This body guides three gripper jaws and closes an air cylinder at 8 bar. Datum: joint face centre, z up, mm. Jaws (J) at 90, 210, 330°; gaps (G) at 30, 150, 270°.
- Cylinder below: 72 bore; M6 screws at radius 43, J; 4 mm dowel at 70°.
- Piston stops at z −4; its 65 mm magnet reaches −2.
- Bush: 24.04 outside, flange seated at −1.5, top at 5.
- Wedge: 12 mm arms to radius 26, sweeping z 5.4 to 28.2.
- Jaws: feet 24.44 × 7.94, soles at 9.5, necks 16, sliding 10; 858 N at z 51.
- Cover: 41.5 hexagon, underside 28.5, M4 screws at radius 16, G.
- M8 mounting bolts at radius 43, 7.5 post holes at 26, G.
- Switch grooves 6.5 wide, to radius 38, at 13, 47, 133, 167°.
- G1/4 fittings at 270°: one feeds the chamber, one a riser at (−14.5, −40.5).
- Proximity switch brackets: M3 threads at (±32.9, −49), z 10, facing 210 and 330°.
- Purge port: M5 at (49.1, −35.9), z 5, facing 330°, beside the M6 screw and into the wedge's space, closed by a plug.
- 600 yearly.

The body must be a slideway, a cylinder head and an air manifold. I mill it from turned 6061-T6 bar and hard anodise it, so the jaws can run on it without liners. At 600 a year a casting would still need its slots, seats and threads cut.

The T-slots are 24.5 × 8 mm with a 17 mm neck opening. That leaves each foot 0.06 mm of play in width and height before coating, and the coating takes 0.025 of it.

A pocket with its floor at z 5 clears the lowered wedge by 0.4 mm. The bush seat, 24 mm, gives 0.04 mm of press and opens downward, so chamber pressure pushes the flange onto its seat.

The spigot is 71.965 mm and 4 mm long. It centres the cylinder, carries a seal and stops the piston. Its 66 mm bore clears the magnet. The dowel slot has radial float, so the dowel only clocks the joint.

Each port leads to a 3 mm upright drilling, one to the riser and one through the chamber roof.

CAD program (FreeCAD, mm):

```python
"""Body. Guide body; its origin is the middle of the joint face."""

import FreeCAD as App
import Part
from FreeCAD import Vector
from math import asin, cos, degrees, hypot, radians, sin, tan

JAW_ANGLES = (90, 210, 330)
FLANK_ANGLES = (30, 150, 270)
SWITCH_FLANKS = FLANK_ANGLES[:2]
PORT_FLANK = FLANK_ANGLES[2]
M3 = (3, 0.5, 2.5)
M4 = (4, 0.7, 3.3)
M5 = (5, 0.8, 4.2)
M6 = (6, 1, 5)
G14 = (13.157, 1.337, 11.8)  # G1/4 to ISO 228-1, for face-sealing fittings to ISO 16030
EDGE = 0.3  # broken edges and the mouths of holes
DRILL_POINT = 140
FINE_EDGE = 0.2  # on narrow lands
COAT = 0.025  # hard anodising; half of it grows outward, so a diameter changes by this much. The pieces are drawn bare
CYL_D = 100
BORE = 72  # H7 once anodised and polished to Ra 0.2
HONED_BORE = BORE + COAT  # +0.03/0
BORE_LEAD_L = 1.8
BOLT_R = 43  # mounting bolts, housing screws, dowels and the air riser share this circle
BOLT_HOLE, BOLT_SEAT_D = 9, 13.5  # for ISO 4762 M8
GROOVE_W, GROOVE_R, GROOVE_SPREAD = 6.5, 38, 17
GROOVE_ANGLES = [flank + side * GROOVE_SPREAD for flank in SWITCH_FLANKS for side in (-1, 1)]
DOWEL_D = 4
DOWEL_ANGLE = 70
DOWEL_SLOT_W, DOWEL_SLOT_DEPTH, DOWEL_FLOAT = DOWEL_D + 0.05, 5.5, 0.8  # a radial slot: the spigot centres, the dowel only clocks
BODY_D, BODY_H, SHELF_H = 121, 29.5, 20
ARM_W, ARM_FILLET = 41, 8
CROWN_W, WALL_R, WALL_FILLET, CROWN_CHAMFER = 36, 34, 8, 3.5
PORT_FACE = 52
BOLT_SEAT_H = 7
SPIGOT_D, SPIGOT_H, SPIGOT_BORE = HONED_BORE - 0.06, 4, 66
ROOF = 1.5  # the chamber's roof below the joint face
GUIDE_FLOOR, GUIDE_W, GUIDE_H, NECK_SLOT_W = 9.5, 24.5, 8, 17
POCKET_FLOOR, POCKET_R, POCKET_FILLET = 5, 33, 5.5  # room for the wedge
BUSH_SEAT_D = 24  # H7; it runs on up through the pocket
POST_R, POST_D = 26, 7.5  # holes for a work pusher's posts
POST_DEPTH = 17
POST_SCREW_H = 23.5
BRACKET_OFFSET, BRACKET_H, BRACKET_SPOT_D, BRACKET_SEAT = 26, 10, 5, 53  # for proximity switch brackets
BRACKET_THREAD, BRACKET_DRILL = 5, 6.5
PORT_X, PORT_H = 14.5, 10.5
PORT_FULL_THREAD, PORT_DEPTH = 10, 16.5  # for studs up to 9 long
PORT_THREAD = PORT_FULL_THREAD + 3 * G14[1]  # with the tap's lead
AIR_D = 3
PORT_B_D = 4.2
RISER_ANGLE = PORT_FLANK - degrees(asin(PORT_X / BOLT_R))  # from port A down the cylinder's wall
ROOF_HOLE_Y = -27.5  # from port B into the upper chamber
PORT_B_DEPTH = PORT_FACE + ROOF_HOLE_Y + AIR_D / 2 + 0.5
PURGE_OFFSET, PURGE_H = -6.5, 5
PURGE_THREAD, PURGE_DEPTH = 8.5, 31.5
SPIGOT_GROOVE_D = 70.5
SPIGOT_GROOVE_W = 1.3
SPIGOT_GROOVE_H = -BORE_LEAD_L - SPIGOT_GROOVE_W / 2
COVER_AF = 41.5
COVER_CORNER = 4
COVER_SUNK = 1
COVER_GAP = 0.35
COVER_SCREW_R = 16
COVER_THREAD, COVER_DRILL, COVER_MOUTH = 7.8, 9.2, 0.9  # the mouth clears the head, which bears on the cover alone
X, Y, Z = Vector(1, 0, 0), Vector(0, 1, 0), Vector(0, 0, 1)
UPWARD = App.Rotation(X, 180)  # turns a hole over, to run up from its mouth


def polar(radius, angle, offset=0):
    """The point at a radius along a direction, and offset to the left of it."""
    a = radians(angle)
    return radius * cos(a) - offset * sin(a), radius * sin(a) + offset * cos(a)


def around(radius, angle, height=0):
    """A placement on a circle about the axis, with its x outward."""
    return App.Placement(Vector(*polar(radius, angle), height), App.Rotation(Z, angle))


def facing(angle, radius, height, offset=0):
    """A placement that looks outward along a direction."""
    return App.Placement(Vector(*polar(radius, angle, offset), height), App.Rotation(Z, angle + 180) * App.Rotation(Y, -90))


def placed(shape, placement):
    return shape.transformed(placement.toMatrix())


def prism(points, floor, height):
    """A polygon, extruded upward from a floor."""
    corners = [Vector(x, y, floor) for x, y in points]
    return Part.Face(Part.makePolygon(corners + corners[:1])).extrude(Vector(0, 0, height))


def turned(points):
    """A profile of radii and heights, revolved about the axis."""
    corners = [Vector(r, 0, z) for r, z in points]
    return Part.Face(Part.makePolygon(corners + corners[:1])).revolve(Vector(), Z, 360)


def uprights(solid, near=0, far=BODY_D):
    """The upright edges of a prism between two distances from the axis."""
    return [e for e in solid.Edges
            if abs(e.Vertexes[0].Z - e.Vertexes[-1].Z) > 0.01 and near < hypot(e.CenterOfMass.x, e.CenterOfMass.y) < far]


def arms(length, width):
    """The outline of three strips from the axis, one along each jaw."""
    points = []
    for a in JAW_ANGLES:
        points += [polar(length, a, -width / 2), polar(length, a, width / 2), polar(width / 2 / sin(radians(60)), a + 60)]
    return points


def slot(spread, width, height):
    """A slot along x, centred on the origin; the spread is between the centres of its ends."""
    s, r = spread / 2, width / 2
    curves = [
        Part.LineSegment(Vector(-s, -r, 0), Vector(s, -r, 0)),
        Part.Arc(Vector(s, -r, 0), Vector(s + r, 0, 0), Vector(s, r, 0)),
        Part.LineSegment(Vector(s, r, 0), Vector(-s, r, 0)),
        Part.Arc(Vector(-s, r, 0), Vector(-s - r, 0, 0), Vector(-s, -r, 0)),
    ]
    return Part.Face(Part.Wire([c.toShape() for c in curves])).extrude(Vector(0, 0, height))


def grooves():
    """The four switch grooves, which run through body and cylinder."""
    groove = Part.makeBox(CYL_D / 2 - GROOVE_R + 1, GROOVE_W, SHELF_H, Vector(0, -GROOVE_W / 2, 0))
    return [placed(groove, around(GROOVE_R, a)) for a in GROOVE_ANGLES]


def open_seats(angles, width):
    """Screw seats on the bolt circle that are open to the outside."""
    seat = slot(2 * (CYL_D / 2 - BOLT_R), width, SHELF_H)
    return [placed(seat, around(CYL_D / 2, a, BOLT_SEAT_H)) for a in angles]


def body_block():
    """The body below the shelf: the cylinder's circle, three arms and the port block."""
    block = Part.makeCylinder(CYL_D / 2, SHELF_H)
    block.rotate(Vector(), Z, PORT_FLANK)  # the seam lies within the port block
    port_block = prism([(0, 0), polar(BODY_D, JAW_ANGLES[1]), polar(BODY_D, JAW_ANGLES[2])], 0, SHELF_H)
    block = block.fuse(prism(arms(BODY_D, ARM_W), 0, SHELF_H)).fuse(port_block).removeSplitter()
    return block.makeFillet(ARM_FILLET, uprights(block, CYL_D / 2 - 0.01, CYL_D / 2 + 0.01))


def crown_block():
    """The Y above the shelf, with its arms run out past the body."""
    height = BODY_H - SHELF_H
    walls = prism([polar(2 * WALL_R, a) for a in JAW_ANGLES], SHELF_H, height)
    crown = prism(arms(CYL_D, CROWN_W), SHELF_H, height).fuse(walls).removeSplitter()
    crown = crown.makeFillet(WALL_FILLET, uprights(crown, far=CYL_D / 2))
    return crown.makeChamfer(CROWN_CHAMFER, [e for e in crown.Edges if abs(e.CenterOfMass.z - BODY_H) < 0.001])


def cover_room(gap):
    corner_r = (COVER_AF / 2 + gap) / cos(radians(30))
    hexagon = prism([polar(corner_r, a) for a in range(0, 360, 60)], BODY_H - COVER_SUNK, COVER_SUNK)
    return hexagon.makeFillet(COVER_CORNER + gap, uprights(hexagon))


def plain_hole(d, depth, mouth):
    """The room of a flat-bottomed hole, down from the origin, with a chamfered mouth."""
    return turned([(0, 0), (d / 2 + mouth, 0), (d / 2, -mouth), (d / 2, -depth), (0, -depth)])


def stepped_hole(d, depth, core, core_depth, mouth=EDGE):
    """The room of a tapped or reamed hole, down from the origin: chamfered mouth, full size, and the drilled hole below it."""
    points = [(0, 0), (d / 2 + mouth, 0), (d / 2, -mouth), (d / 2, -depth), (core / 2, -depth)]
    if core_depth > depth:
        points.append((core / 2, -core_depth))
    points.append((0, -core_depth - core / 2 / tan(radians(DRILL_POINT / 2))))
    return turned(points)


def tapped(thread, depth, drilled, mouth=EDGE):
    return stepped_hole(thread[0], depth, thread[2], drilled, mouth)


screw_thread = tapped(M6, GUIDE_FLOOR, GUIDE_FLOOR)
cover_thread = tapped(M4, COVER_THREAD, COVER_DRILL, COVER_MOUTH)
post_thread = tapped(M4, WALL_R - POST_R, WALL_R - POST_R, EDGE / 2)
port_thread = tapped(G14, PORT_THREAD, PORT_DEPTH, EDGE / 2)
bracket_thread = tapped(M3, BRACKET_THREAD, BRACKET_DRILL)
purge_thread = tapped(M5, PURGE_THREAD, PURGE_DEPTH, 2 * EDGE)

# crown and block
body = body_block().cut(grooves()).fuse(crown_block()).removeSplitter()
body = body.common(Part.makeCylinder(BODY_D / 2, BODY_H))
body = body.cut(Part.makeBox(2 * BODY_D, BODY_D, 2 * BODY_H, Vector(-BODY_D, -PORT_FACE - BODY_D, -BODY_H / 2)))

# spigot with its seal groove, and the roof of the upper chamber
spigot = turned([
    (0, 0),
    (0, -ROOF),
    (SPIGOT_BORE / 2, -ROOF),
    (SPIGOT_BORE / 2, -SPIGOT_H),
    (SPIGOT_D / 2 - FINE_EDGE, -SPIGOT_H),
    (SPIGOT_D / 2, FINE_EDGE - SPIGOT_H),
    (SPIGOT_D / 2, SPIGOT_GROOVE_H - SPIGOT_GROOVE_W / 2),
    (SPIGOT_GROOVE_D / 2, SPIGOT_GROOVE_H - SPIGOT_GROOVE_W / 2),
    (SPIGOT_GROOVE_D / 2, SPIGOT_GROOVE_H + SPIGOT_GROOVE_W / 2),
    (SPIGOT_D / 2, SPIGOT_GROOVE_H + SPIGOT_GROOVE_W / 2),
    (SPIGOT_D / 2, 0),
])
body = body.fuse(spigot).removeSplitter()

# T-slots
body = body.cut(prism(arms(BODY_D, GUIDE_W), GUIDE_FLOOR, GUIDE_H))
body = body.cut(prism(arms(BODY_D, NECK_SLOT_W), GUIDE_FLOOR, BODY_H))

# wedge pocket and the seat of the stem bush
pocket = prism(arms(POCKET_R, NECK_SLOT_W), POCKET_FLOOR, BODY_H)
body = body.cut(pocket.makeFillet(POCKET_FILLET, uprights(pocket, near=POCKET_R)))
bush_seat = plain_hole(BUSH_SEAT_D, ROOF + BODY_H, EDGE)
body = body.cut(placed(bush_seat, App.Placement(Vector(0, 0, -ROOF), UPWARD)))

# cover recess and its screws
body = body.cut(cover_room(COVER_GAP))
body = body.cut([placed(cover_thread, around(COVER_SCREW_R, a, BODY_H - COVER_SUNK)) for a in FLANK_ANGLES])

# post holes, each with a cross thread
post_hole = plain_hole(POST_D, POST_DEPTH, EDGE / 2)
body = body.cut([placed(post_hole, around(POST_R, a, BODY_H)) for a in FLANK_ANGLES])
body = body.cut([placed(post_thread, facing(a, WALL_R, POST_SCREW_H)) for a in FLANK_ANGLES])

# mounting holes: one counterbore in the port block, two open seats in the ribs
body = body.cut(open_seats(SWITCH_FLANKS, BOLT_SEAT_D))
body = body.cut(Part.makeCylinder(BOLT_SEAT_D / 2, SHELF_H, Vector(*polar(BOLT_R, PORT_FLANK), BOLT_SEAT_H)))
body = body.cut([Part.makeCylinder(BOLT_HOLE / 2, SPIGOT_H + SHELF_H, Vector(*polar(BOLT_R, a), -SPIGOT_H)) for a in FLANK_ANGLES])

# housing screws and dowel
body = body.cut([placed(screw_thread, App.Placement(Vector(*polar(BOLT_R, a), 0), UPWARD)) for a in JAW_ANGLES])
body = body.cut(placed(slot(DOWEL_FLOAT, DOWEL_SLOT_W, DOWEL_SLOT_DEPTH), around(BOLT_R, DOWEL_ANGLE)))
dowel = Vector(*polar(BOLT_R, DOWEL_ANGLE), 0)
dowel_mouth = [e for e in body.Edges
               if abs(e.CenterOfMass.z) < 0.001 and (e.CenterOfMass - dowel).Length < DOWEL_SLOT_W / 2 + DOWEL_FLOAT]
body = body.makeChamfer(EDGE, dowel_mouth)

# ports
body = body.cut([placed(port_thread, facing(PORT_FLANK, PORT_FACE, PORT_H, x)) for x in (-PORT_X, PORT_X)])
# their drillings to the two chambers
port_b_hole = Part.makeCylinder(PORT_B_D / 2, PORT_B_DEPTH, Vector(0, 0, -PORT_B_DEPTH))
body = body.cut(placed(port_b_hole, facing(PORT_FLANK, PORT_FACE, PORT_H, PORT_X)))
for x, y in (polar(BOLT_R, RISER_ANGLE), (PORT_X, ROOF_HOLE_Y)):
    body = body.cut(Part.makeCylinder(AIR_D / 2, PORT_H + ROOF, Vector(x, y, -ROOF)))

# bracket threads beside the port block, and the purge port
for angle, offset in ((JAW_ANGLES[1], BRACKET_OFFSET), (JAW_ANGLES[2], -BRACKET_OFFSET)):
    seat = facing(angle, BRACKET_SEAT, BRACKET_H, offset)
    body = body.cut(placed(Part.makeCylinder(BRACKET_SPOT_D / 2, BRACKET_SPOT_D), seat))
    body = body.cut(placed(bracket_thread, seat))
body = body.cut(placed(purge_thread, facing(JAW_ANGLES[2], BODY_D / 2, PURGE_H, PURGE_OFFSET)))

result = body.removeSplitter()
Part.show(result)
```
